- A robot arm's shoulder drum turns between two fixed side plates. The drive supports one end; this piece supports the other and gives the angle sensor its fixed reference.
- Datum: the side plate's inner face, z = 0, with z outward.
- Side plate: aluminium, 18 mm thick, with a 32 mm bore. Outside it is a recess 86 mm across and 26 mm deep.
- Bearing in the drum: 6204, 20 mm bore, z = -15 to -1. It must be free to slide, as the gap between plates may stray by 1 mm, and the plate must come off by hand.
- Angle sensor: z = -24 to -17. Its hub has a 10 mm bore with a flat 4 mm from the axis.
- Radial load up to 1 kN, from the arm's weight and its tool's recoil. The drive takes the torque.
- Damp air. 25 needed a year.

Three diameters on one axis, and a sensor that reads any wobble between them, make this a turned pin. Stainless 303 machines cleanly and needs no coating that would upset the fits.

The 32.06 mm body is pressed into the plate with 0.06 mm of interference, over its full 18 mm. A 38 mm head, 3 mm thick, stops against the plate's outer face and sets the depth.

The 19.98 mm journal runs 16 mm inward and slides in the bearing, so a plate gap that is a little out loads nothing. At the plate's face, 1 kN acts 8 mm away: 8 N m on 783 mm³, or 10 MPa. The bearing sets this diameter, not the stress.

The tip is 9.96 mm across. A milled flat, 4 mm from the axis and 7 mm long, keys the sensor's hub, so the reading stays tied to the plate.

CAD program (CadQuery, mm):

```python
"""Shoulder stub axle."""

import cadquery as cq

TIGHT, PRESS, SLIP = 0.02, 0.06, 0.04  # play of the journal in its bearing; interference of the press fit; play of the tip in the sensor's hub
JOINT_ENCODER = dict(h=7, shaft=10, flat=4)  # capacitive: it has no magnet, and the rotor's doesn't disturb it
SHOULDER = dict(support=(6204, 20, 47, 14), pilot=32, web=18)
CHAMFER = 0.5

j = SHOULDER

ball, web = j["support"], j["web"]
tip, fit = -3 - ball[3] - JOINT_ENCODER["h"], ball[1] - TIGHT

# radii of the steps, from the tip up
r_tip = (JOINT_ENCODER["shaft"] - SLIP) / 2
r_fit = fit / 2
r_pilot = (j["pilot"] + PRESS) / 2
r_head = (j["pilot"] + 6) / 2
z_journal = -2 - ball[3]

stub = (
    cq.Workplane("XZ")
    .polyline([
        (0, tip),
        (r_tip - CHAMFER, tip),
        (r_tip, tip + CHAMFER),
        (r_tip, z_journal),
        (r_fit - CHAMFER, z_journal),
        (r_fit, z_journal + CHAMFER),
        (r_fit, 0),
        (r_pilot - CHAMFER, 0),
        (r_pilot, CHAMFER),
        (r_pilot, web),
        (r_head, web),
        (r_head, web + 3 - CHAMFER),
        (r_head - CHAMFER, web + 3),
        (0, web + 3),
    ])
    .close()
    .revolve(360, (0, 0), (0, 1))
)

# flat on the tip
flat = (
    cq.Workplane("XY", origin=(JOINT_ENCODER["flat"], 0, tip))
    .rect(10 - JOINT_ENCODER["flat"], 20, centered=(False, True))
    .extrude(JOINT_ENCODER["h"])
)

result = stub.cut(flat)
```
